This toothed wheel drives one rubber track of an orchard robot tractor, in mud and grit and in both directions. The track has a 96 mm pitch and a 24 mm thick carcass with steel cords at half its thickness. Each link has a steel core and a hole right through, 30 mm across and 48 mm long at the inner face, narrowing to 43 mm at the outer; ground bars stand 24 mm higher. The track wraps the wheel by 60° and must run at 8 km/h when the wheel turns at 116 rpm. On the same axis the hub gearbox offers a 200 mm pilot and nine M14 threads on a 232 mm circle. Its flange face lies 12.7 mm from the track's middle, towards the tractor. Torque is 2,500 N m steady and 5,000 N m at peak. We need 40 a year.

8 km/h is 133 m/min; at 116 rpm and 96 mm pitch that makes 12 teeth. The cords then run at a radius of 183.3 mm, so the carcass rests on a root circle of 171.3 mm.

The teeth reach a radius of 207 mm. That is 12 mm past the carcass and still inside the ground bars. They taper from 37 mm at the root to 16 mm at the tip, so they enter the holes freely, and have 9 mm root fillets. Plate 25.4 mm thick leaves 2.3 mm on each side of the hole.

With a 60° wrap one tooth may take the whole peak, 5,000 / 0.183 = 27.3 kN. Even at its tip that bends the root with only about 170 MPa.

I cut the wheel from C45 plate by plasma, because C45 can be induction hardened against grit. The nine 15.5 mm screw holes are drilled before hardening, as plasma cuts no clean hole that is so much narrower than the plate is thick. The bore is finished last, to 200.1 mm, so that hardening cannot spoil its fit on the pilot.

The model, in FreeCAD:

```python
"""Sprocket."""

import math
import FreeCAD as App
import Part
from FreeCAD import Vector

SLAB = 25.4
CLEAR = {3: 3.4, 4: 4.5, 5: 5.5, 6: 6.6, 8: 9, 10: 11, 12: 13.5, 14: 15.5, 16: 17.5, 24: 26}
TRACK_PITCH = 96
CARCASS = 24
SPROCKET_TEETH = 12
SPROCKET_TIP = 207
SPROCKET_ROOT = round(SPROCKET_TEETH * TRACK_PITCH / (2 * math.pi) - CARCASS / 2, 1)
HUB_PILOT = 200
HUB_CIRCLE = 232
DRIVE_SCREWS = 9
SPROCKET_BORE = HUB_PILOT + 0.1


def polar(centre, radius, angle):
    return centre[0] + radius * math.cos(math.radians(angle)), centre[1] + radius * math.sin(math.radians(angle))


def ring(circle, count, centre=(0, 0), start=0):
    return [polar(centre, circle / 2, start + 360 * k / count) for k in range(count)]


def holes(diameter, *places):
    """Cylinders for round holes through the slab."""
    return [Part.makeCylinder(diameter / 2, SLAB + 2, Vector(x, y, -SLAB / 2 - 1)) for x, y in places]


def make_sprocket():
    """The teeth reach through the track and drive its steel cores; the bore sits on the hub's pilot."""
    step = 360 / SPROCKET_TEETH
    tooth = [(SPROCKET_ROOT, -6.2), (SPROCKET_TIP, -2.2), (SPROCKET_TIP, 2.2), (SPROCKET_ROOT, 6.2)]
    disc = Part.makeCylinder(SPROCKET_ROOT, SLAB, Vector(0, 0, -SLAB / 2))
    teeth = []
    for k in range(SPROCKET_TEETH):
        points = [polar((0, 0), SPROCKET_ROOT - 20, k * step)]
        points += [polar((0, 0), r - 0.5 * (r < SPROCKET_TIP), k * step + a) for r, a in tooth]
        outline = Part.makePolygon([Vector(x, y, -SLAB / 2) for x, y in points + points[:1]])
        teeth.append(Part.Face(outline).extrude(Vector(0, 0, SLAB)))
    body = disc.multiFuse(teeth).removeSplitter()
    roots = [
        e for e in body.Edges
        if abs(e.CenterOfMass.z) < 0.01 and math.hypot(e.CenterOfMass.x, e.CenterOfMass.y) < SPROCKET_ROOT + 1
    ]
    body = body.makeFillet(9, roots)
    return body.cut(holes(SPROCKET_BORE, (0, 0)) + holes(CLEAR[14], *ring(HUB_CIRCLE, DRIVE_SCREWS)))


result = make_sprocket()
Part.show(result)
```
